The forearm rolls on one hollow shaft, and I'd like you to design it. Places run forward from the back of the rear bearing.

Rear bearing: bore 70, 0 to 10 mm; a circlip behind it must take the preload. A 70 mm lip seal runs at –8 to –3. A loose gear (30 to 38, held by a 75 mm circlip) and a driven gear (38 to 54) both have 75 mm bores; the driven one has eight holes for M5 on a 96 circle. Front bearing: bore 85, 101 to 114, then a sleeve of bore 85, through which the forearm's screws preload both bearings. The forearm fits over the 85 mm end for 3 mm, ends at 134 mm, and has eight holes for M5 on a 74 circle.

A 35 mm hose liner runs through, and a 10 mm wiring bundle winds round it over ±200°. Torque peaks at 140 N m, bending at 400 N m in a stop. 800 a year.

What passes through decides the size. A 62 mm bore leaves 13.5 mm round the liner, enough for a 10 mm bundle to wind and unwind. It also leaves 4 mm of wall at the rear seat and 11.5 mm at the front, where the M5 threads go into the end face.

Strength follows by itself: at the front bearing 400 N m over a section modulus of 43,000 mm³ is 9 MPa. I turn it from 42CrMo4 for its threads and ground seats.

Diameters rise from the rear, 70, 73 and 75 mm, to a collar 106 mm across and 12 mm thick. Both gears and the rear bearing slide on from behind, and the driven gear is screwed to the collar. Ahead of it the shaft drops to 90 and 85 mm, so the front bearing comes from the other end.

The bearing seats are 0.01 mm oversize to hold the inner rings. The rear circlip's groove is 67 mm across, which still leaves 2.5 mm of wall; no torque or bending passes there, only the preload and the forearm's forward pull.

CAD program (FreeCAD, mm):

```python
"""Spindle. Its axis is z, which runs forward; the back of the rear bearing, from which the brief counts, is at z = 77."""

import math
import FreeCAD as App
import Part
from FreeCAD import Vector

PITCH = {3: 0.5, 4: 0.7, 5: 0.8, 6: 1, 8: 1.25, 10: 1.5, 12: 1.75, 16: 2}
TAP_DRILL = {3: 2.5, 4: 3.3, 5: 4.2, 6: 5, 8: 6.8, 10: 8.5, 12: 10.2}


def polar(r, angle):
    return r * math.cos(math.radians(angle)), r * math.sin(math.radians(angle))


def circle_of(count, d, first=0):
    return [polar(d / 2, first + 360 * k / count) for k in range(count)]


SLIP = 0.04  # comes off a spigot that slides into its seat
RING_FIT = 0.01  # makes the seat of a bearing's ring tight
WHEEL_4_END = 131
SPRUNG_WHEEL_START = 107
BEARING_71817_WIDTH, BEARING_71814_WIDTH = 13, 10  # angular contact, 25 degrees
REAR_BEARING = 77
RETAINER_X = REAR_BEARING + BEARING_71814_WIDTH
NOSE_BEARING = 178
SPINDLE_END, SPINDLE_BORE, WHEEL_SEAT, COLLAR_X = 211, 62, 75, WHEEL_4_END
SLEEVE_X = NOSE_BEARING + BEARING_71817_WIDTH
# diameter, z and, where there is one, chamfer of each corner
SPINDLE = [(SPINDLE_BORE, 70, 1.5), (70 - SLIP, 70, 1), (70 - SLIP, REAR_BEARING - 2), (70 + RING_FIT, REAR_BEARING - 1), (70 + RING_FIT, RETAINER_X), (73, RETAINER_X), (73, 101.5),
           (WHEEL_SEAT - SLIP, 101.5, 0.5), (WHEEL_SEAT - SLIP, COLLAR_X), (106, COLLAR_X, 0.5), (106, COLLAR_X + 12, 0.5), (90, COLLAR_X + 12), (90, NOSE_BEARING - 2),
           (85 + RING_FIT, NOSE_BEARING - 2), (85 + RING_FIT, SLEEVE_X - 1), (85 - SLIP, SLEEVE_X), (85 - SLIP, SPINDLE_END, 1), (SPINDLE_BORE, SPINDLE_END, 1)]
CIRCLIP_T, CIRCLIP_GROOVE, WHEEL_FLOAT = 2.5, 2.65, 0.15  # DIN 471, 70 and 75
# diameter and start of each circlip groove
SPINDLE_GROOVES = [(d - 3, x - CIRCLIP_T) for d, x in ((70, REAR_BEARING), (WHEEL_SEAT, SPRUNG_WHEEL_START - WHEEL_FLOAT))]


def chamfered(profile):
    """A profile's corners, with each chamfer as two."""
    corners = []
    for before, here, after in zip(profile[-1:] + profile, profile, profile[1:] + profile[:1]):
        if len(here) == 2:
            corners.append(here)
            continue
        for other in (before, after):
            share = here[2] / math.hypot((other[0] - here[0]) / 2, other[1] - here[1])
            corners.append((here[0] + (other[0] - here[0]) * share, here[1] + (other[1] - here[1]) * share))
    return corners


def turned(profile):
    """A profile revolved."""
    points = [Vector(d / 2, 0, w) for d, w in chamfered(profile)]
    section = Part.Face(Part.makePolygon(points + points[:1]))
    return section.revolve(Vector(0, 0, 0), Vector(0, 0, 1), 360)


def drill_point(d):
    """Drills to 25 have a point of 140 degrees, larger ones a flat bottom."""
    return d / 2 * math.tan(math.radians(20)) if d <= 25 else 0


def tapped(side, spots, top, m, depth, length):
    """The metal that tapped holes take away; side: where their mouths point."""
    d = TAP_DRILL[m]
    hole = turned([(0, -depth - drill_point(d)), (d, -depth), (d, -length), (m, -length), (m, 0), (0, 0)])
    turn = App.Rotation(Vector(1, 0, 0), 180 if side == "-z" else 0)
    return [hole.transformed(App.Placement(Vector(u, v, top), turn).toMatrix()) for u, v in spots]


def ring(bore, outside, width, start=0):
    base = Vector(0, 0, start)
    return Part.makeCylinder(outside / 2, width, base).cut(Part.makeCylinder(bore / 2, width, base))


spindle = turned(SPINDLE)
for d, start in SPINDLE_GROOVES:
    spindle = spindle.cut(ring(d, 2 * d, CIRCLIP_GROOVE, start))

# wheel screws
SPINDLE_COLLAR_TAPS = tapped("-z", circle_of(8, 96, 22.5), COLLAR_X, 5, 16, 14)
# forearm screws
SPINDLE_END_TAPS = tapped("+z", circle_of(8, 74, 22.5), SPINDLE_END, 5, 14 + math.ceil(3 * PITCH[5]), 14)

result = spindle.cut(SPINDLE_COLLAR_TAPS + SPINDLE_END_TAPS)
Part.show(result)
```
